- This pin joins the two halves of a toy's body, which fold against each other by 37° about 2.7 times a second.
- It passes through four wooden plates with 2.3 mm holes. From the middle, on each side: inner plate from 17.1 to 19.6 mm, outer plate from 20 to 22.5 mm.
- A plastic collar with a 1.96 mm bore sits on each end, from 22.8 to 25.8 mm, and keeps the pin in.
- A child pushes it through from one side, once all four holes are in line.
- A hand leaning on the toy makes the halves press on it with up to 38 N a side, between inner and outer plate.
- Dry, indoors. One per toy, 20,000 a year.

Holes and collars leave only one diameter, 2 mm. Steel is needed at that size: the plates' mid-planes lie 2.9 mm apart, so 38 N x 2.9 mm / 0.79 mm³ gives at most 140 MPa. C45 wire takes that with room to spare, and nickel plating keeps it smooth in the wood.

The rod is cropped from wire and knurled under the collars. Both ends are chamfered by 0.3 mm, which helps it through four holes in a row and into the collars. It needs no head, because a collar goes on each end; that also lets it enter from either side.

It is 51 mm long, so that each end lies 0.3 mm inside its collar's outer face, with 2.4 mm of full-diameter wire in the collar. A 65 mm rod would stand 6.7 mm out of each collar. On a child's toy that is a hazard: a bare steel end 2 mm thick can pierce skin or hurt an eye in a fall, and a 0.3 mm chamfer doesn't change that.

The model, in OpenSCAD:

```openscad
// Hinge rod.

$fn = 96;

SHAFT_D = 2;
HINGE_ROD_L = 51;  // each end lies 0.3 inside its collar's outer face, so that no bare steel stands out
LEAD_IN = 0.3;

module rod(length) {
    r = SHAFT_D / 2;
    rotate_extrude()
        polygon([
            [0, -length / 2],
            [r - LEAD_IN, -length / 2],
            [r, -length / 2 + LEAD_IN],
            [r, length / 2 - LEAD_IN],
            [r - LEAD_IN, length / 2],
            [0, length / 2]
        ]);
}

rod(HINGE_ROD_L);
```
